One spot of our incubator's chamber floor is cooled with room air, so that excess moisture condenses there. Your duct brings the air to it from a fan at the rear.

Datum: the base's top face, on the centre line, at the front of the upright plate that carries the fan.

- The fan blows forward through a 56 mm hole, 46 mm up.
- The cold spot is 309 mm forward. A vertical tube of 74 mm bore leads up to it; its open lower end is 118 mm up. Its upper end is shut by the chamber floor, so the air must come back down the same tube.
- The base has four 4.5 mm holes for 4.2 mm tapping screws from below, 58 mm either side of the centre line, 59 and 299 mm forward.
- On the right, seen from the front, cable mounts start 100 mm out.

The air is at room temperature and the pressure slight. Build rate: 1,500 a year.

The base can serve as the duct's floor, so only a roof, two sides and an end wall are needed. I cut and bend them from one piece of 1 mm galvanised steel. It carries cool, dry air and stays out of sight, so it needs no paint.

Inside it is 98 x 87 mm. That is 85 cm² against the fan's 25 cm², so the air moves slowly and loses little pressure.

The outlet is a 40 mm hole under the tube's centre. The tube is blind, so a jet has to rise in the middle and return round it. That leaves a ring of 30 cm² against the jet's 13 cm². The roof is 88 mm up, and the air escapes through the 30 mm between roof and tube.

Feet 17 mm wide turn outward for the screws and stay inside the cable mounts. The end wall stops 0.5 mm above the base so that the feet seat first. The roof and both sides end 0.5 mm short of the fan's plate. At the end wall the sides stand back 2 mm to clear its bend. The same setback at the fan would leave two slots of together 4.4 cm², a third of the outlet, where air is lost; with the sides level with the roof's end, the slots are 0.9 cm².

The model, in OpenSCAD:

```openscad
// Cooling duct. Leads the fan's air along the base and blows it up the tube under the cold spot.
// Drawn upside down about the middle of the roof: the roof's top is on z = 0, the feet stand on z = 88, and the fan is toward +y.
// The datum on the base lies at y = 174.75, z = 88.
// DUCT_Y, PAN_Y and the y of DUCT_SCREWS count from the cabinet's front, 559 mm ahead of the fan's plate.

$fn = 96;

SHEET = 1;
STOUT = 1.5;
FRAME_T = 2;
PILOT = 3.2;
ROOM_DEEP = 505;
ROOM_BACK = FRAME_T + ROOM_DEEP;
AIR_GAP = 20;
SPACER_L = 30;
JACKET_BACK = ROOM_BACK + AIR_GAP + 2 * SHEET;
CHASSIS_Y = JACKET_BACK + SPACER_L + STOUT;
DUCT_W = 100;
DUCT_H = 88;
DUCT_FOOT = 16;
DUCT_Y = 210;
DUCT_OUT_D = 40;
PAN_Y = 250;

DUCT_SCREWS = [for (way = [-1, 1], y = [260, 500]) [way * (DUCT_W + DUCT_FOOT) / 2, y]];
DUCT_L = CHASSIS_Y - STOUT - 0.5 - DUCT_Y;

module drill(places, d, depth = 10) {
    for (place = places)
        translate(place) cylinder(d = d, h = depth, center = true);
}

// Points of a quarter arc from angle a to angle b.
function arc(centre, r, a, b) =
    let (steps = $fn / 4)
    [for (i = [0 : steps])
        let (angle = a + (b - a) * i / steps)
        centre + r * [cos(angle), sin(angle)]];

// Flange folded up from a panel that ends at x = reach, with an inside radius of one thickness.
// A lip folds outwards at the top.
module folded(reach, height, span, t, lip = 0) {
    low = [reach, 2 * t];
    high = [reach + 3 * t, height - 2 * t];
    tip = reach + 2 * t + lip;
    end = lip > 0
        ? concat(arc(high, t, 180, 90),
                 [[tip, height - t], [tip, height]],
                 arc(high, 2 * t, 90, 180))
        : [[reach + 2 * t, height], [reach + t, height]];

    rotate([90, 0, 0])
        linear_extrude(height = span, center = true)
            polygon(concat([[reach - t, 0]],
                           arc(low, 2 * t, -90, 0),
                           end,
                           arc(low, t, 0, -90),
                           [[reach - t, t]]));
}

// A panel on z = 0, with flanges on the east, west and south sides.
module tray(length, width, t) {
    side = length / 2 - 2 * t;
    south = width / 2 - 2 * t;

    translate([-side, -south, 0])
        cube([2 * side, south + width / 2, t]);
    // The sides stand back 2 * t from the south flange's outer face to clear its bend, and run level with the panel's north end.
    for (turn = [0, 180])
        translate([0, t, 0])
            rotate([0, 0, turn])
                folded(side, DUCT_H, width - 2 * t, t, lip = DUCT_FOOT + t);
    rotate([0, 0, -90])
        folded(south, DUCT_H - 0.5, length - 4 * t, t);
}

difference() {
    tray(DUCT_W, DUCT_L, SHEET);
    drill([[0, PAN_Y - DUCT_Y - DUCT_L / 2, 0]], DUCT_OUT_D);
    drill([for (screw = DUCT_SCREWS) [screw[0], screw[1] - DUCT_Y - DUCT_L / 2, DUCT_H]], PILOT);
}
```
